- The face on which a welding robot carries its torch.
- Tool side, to ISO 9409-1-31.5-4-M5: boss 40 mm, recess 20 mm H7 and 6 deep, four M5 and one 5 mm dowel hole on 31.5 mm.
- Reducer side, the datum: centring hole 16 mm, 2.5 deep; six M3 threads on 48 mm; a 4 mm pin hole on that circle at 30°. The centring hole opens into the reducer's grease and must be shut.
- The tool face lies 9.5 mm from the datum.
- Load: 6 kg, 100 mm ahead and 50 mm aside; 33 Nm peak torque.
- A mark on the edge at 270° shows the axis's zero, read with a 4 mm pin.
- Tools are changed often; spatter and dust.
- 400 a year.

Only 9.5 mm lie between reducer and tool, and M5 threads that are used often must live in it. Aluminium threads would wear, so I turn the flange from 42CrMo4 bar, bought at 30 HRC, which needs no hardening afterwards.

A 58 mm disc, 5 mm thick, carries the 40 mm boss. The six M3 heads lie sunk in the disc, just outside the boss and under the tool face. The peak torque gives 33/0.024 = 1.4 kN at their circle, about 230 N a screw.

A 15.98 mm spigot, 2 mm high, does the centring, so the clocking pin needs only to fix the angle. Its 3 mm shank is pressed into the disc. Round the spigot an O-ring groove 1.5 mm deep shuts in the grease, and 2 mm of steel remains between it and the recess.

The zero mark is a round notch 1 mm deep. The mating faces stay free of paint.

The part in CadQuery (millimetres):

```python
"""Tool flange."""

import math
import cadquery as cq

WRIST = 98
LEAD = 0.5
SLIDE = 0.02
CLEARANCE = {3: 3.4, 4: 4.5, 5: 5.5, 6: 6.6, 8: 9, 10: 11, 12: 13.5, 14: 15.5}
COUNTERBORE = {3: 6.5, 4: 8, 5: 10, 6: 11, 8: 15, 10: 18, 12: 20, 14: 24}
SMALL_ZERO_PIN = 4


def polar(radius, angle):
    return radius * math.cos(math.radians(angle)), radius * math.sin(math.radians(angle))


SHORT_DIAMOND_4 = (4, 8, 3)
O_CORD = 2
TWIST_UNIT_END = 88
TWIST_OUTPUT_PCD = 48
ZERO_NOTCH = 1  # depth of the zero mark
FLANGE_DISC, FLANGE_BOSS, FLANGE_RECESS, FLANGE_PCD, FLANGE_SPIGOT, FLANGE_GAP, FLANGE_BOSS_HEIGHT = 58, 40, 20, 31.5, 16, 0.5, 4.5
FLANGE_RECESS_DEPTH = 6
FLANGE_HEIGHT = WRIST - TWIST_UNIT_END - FLANGE_GAP
FLANGE_DISC_HEIGHT = FLANGE_HEIGHT - FLANGE_BOSS_HEIGHT
SPIGOT_HEIGHT = 2
EDGE = 0.3
TWIST_DOWEL_ANGLE = 30
FLANGE_NOTCH_AT = (0, ZERO_NOTCH - (FLANGE_DISC + SMALL_ZERO_PIN) / 2)  # the pin's middle when it lies in the mark, at 270 degrees
FLANGE_GLAND = FLANGE_SPIGOT + 2  # shuts the hole in the reducer's output

spigot, disc, boss, recess = (FLANGE_SPIGOT - SLIDE) / 2, FLANGE_DISC / 2, FLANGE_BOSS / 2, FLANGE_RECESS / 2

flange = (
    cq.Workplane("XZ")
    .polyline([
        (0, -SPIGOT_HEIGHT),
        (spigot - EDGE, -SPIGOT_HEIGHT),
        (spigot, EDGE - SPIGOT_HEIGHT),
        (spigot, 0),
        (disc - EDGE, 0),
        (disc, EDGE),
        (disc, FLANGE_DISC_HEIGHT - EDGE),
        (disc - EDGE, FLANGE_DISC_HEIGHT),
        (boss, FLANGE_DISC_HEIGHT),
        (boss, FLANGE_HEIGHT - LEAD),
        (boss - LEAD, FLANGE_HEIGHT),
        (recess + LEAD, FLANGE_HEIGHT),
        (recess, FLANGE_HEIGHT - LEAD),
        (recess, FLANGE_HEIGHT - FLANGE_RECESS_DEPTH),
        (0, FLANGE_HEIGHT - FLANGE_RECESS_DEPTH),
    ])
    .close()
    .revolve(360, (0, 0, 0), (0, 1, 0))
)

# zero mark
notch = cq.Workplane("XY").center(*FLANGE_NOTCH_AT).circle(SMALL_ZERO_PIN / 2).extrude(FLANGE_DISC_HEIGHT)
flange = flange.cut(notch)

# O-ring groove; the cord is squeezed by a quarter
groove = (
    cq.Workplane("XY")
    .circle((FLANGE_GLAND + 2.4 * O_CORD) / 2)
    .circle((FLANGE_GLAND - 0.4 * O_CORD) / 2)
    .extrude(0.75 * O_CORD)
)
flange = flange.cut(groove)

# tool's threads, at their major diameter, and its dowel
boss_top = cq.Workplane("XY", origin=(0, 0, FLANGE_HEIGHT))
flange = (
    flange.copyWorkplane(boss_top)
    .polarArray(FLANGE_PCD / 2, 45, 360, 4)
    .hole(5)
    .copyWorkplane(boss_top)
    .pushPoints([polar(FLANGE_PCD / 2, 90)])
    .hole(5)
)

# screws and diamond pin into the reducer's output
disc_top = cq.Workplane("XY", origin=(0, 0, FLANGE_DISC_HEIGHT))
flange = (
    flange.copyWorkplane(disc_top)
    .polarArray(TWIST_OUTPUT_PCD / 2, 0, 360, 6)
    .cboreHole(CLEARANCE[3], COUNTERBORE[3], 3)
    .copyWorkplane(disc_top)
    .pushPoints([polar(TWIST_OUTPUT_PCD / 2, TWIST_DOWEL_ANGLE)])
    .hole(SHORT_DIAMOND_4[2])
)

result = flange
```
